Two servos lie tail to tail in the channel of a toy robot's thigh, and the plug between their leads sits on top of them in the open. Cover it.

Datum: hip axis for length, outer face of the channel's 1.5 mm web for height. The servo tails leave a gap from 25 to 37 mm. The channel's side walls are 30.1 mm apart outside and end at 23.55 mm. The mated plug is 18 mm long, 8.4 wide and 4.4 high; it lies lengthwise on the middle line, centred at 31 mm and 25.25 mm up, with a lead leaving at each end. The web has 2.3 mm holes at 31 mm, 8.5 mm each side of the middle, shared with the front cover.

The shin folds over this spot: stay below 32 mm and within 16.5 mm of the middle. No load but handling. 40,000 a year.

The only solid ground is the web, 22 mm below the plug, and the gap between the servos leads straight to it. So the cover is a small ABS hood on two long posts, moulded in one piece.

The hood is 22 mm long, 30 wide and 5.7 high. Its roof leaves 0.4 mm over the plug, and both ends are open for the lead. The sides lean 10°. It stops 0.2 mm above the channel's walls, so the posts, not the rim, bear when it is screwed down.

Each post is 4 mm thick at its tip and 4.6 at the roof, from 0.6° of draft over 27 mm. That leaves about 3.7 mm to each servo and 2.0 to the plug. A 6 mm deep hole in the tip takes a thread-forming screw, which comes through the front cover and the web and so holds both covers.

The model, in FreeCAD:

```python
"""Thigh back."""

from math import radians, tan

import FreeCAD as App
import Part
from FreeCAD import Vector

WALL = 1.6  # shells
SHEET = 1.5  # aluminium brackets
PILOT = 1.6
THIGH = 62
CHANNEL = 13.75
THIGH_SCREWS = [(THIGH / 2, -8.5), (THIGH / 2, 8.5)]
SHELL_DRAFT = 0.6


def pilot(at, depth):
    """A cored hole for a thread-forming screw."""
    r = (PILOT + 0.05) / 2
    return Part.makeCone(r, r - depth * tan(radians(SHELL_DRAFT)), depth, at)


def pillar(tip, length, diameter=4.4):
    """A screw boss with the given diameter at its tip, which grows from there up to the wall."""
    r = diameter / 2
    return Part.makeCone(r, r + length * tan(radians(SHELL_DRAFT)), length, tip)


GRIP_SIDE = 9.8
CHANNEL_TOP = CHANNEL + GRIP_SIDE
THIGH_BACK = CHANNEL_TOP + 0.2
THIGH_BACK_START, THIGH_BACK_H = 20, 5.7


def thigh_back_body(wall):
    """A hood over the plug, open at both ends for its lead."""
    start = THIGH_BACK_START - 3 * bool(wall)
    end = THIGH - start
    side = 15 - wall
    bottom = THIGH_BACK - 0.1 * bool(wall)
    top = THIGH_BACK + THIGH_BACK_H - wall
    inset = (top - bottom) * tan(radians(10))
    # a wedge narrows along y, so it is turned upright
    wedge = Part.makeWedge(start, bottom, -side, -side + inset, start + inset,
                           end, top, side, side - inset, end - inset)
    return wedge.rotated(Vector(0, 0, 0), Vector(1, 0, 0), 90)


cover = thigh_back_body(0).cut(thigh_back_body(WALL))
cover = cover.multiFuse([pillar(Vector(*at, SHEET), THIGH_BACK + THIGH_BACK_H - 1 - SHEET, 4) for at in THIGH_SCREWS])
cover = cover.removeSplitter()
for at in THIGH_SCREWS:
    cover = cover.cut(pilot(Vector(*at, SHEET), 6))

result = cover
Part.show(result)
```
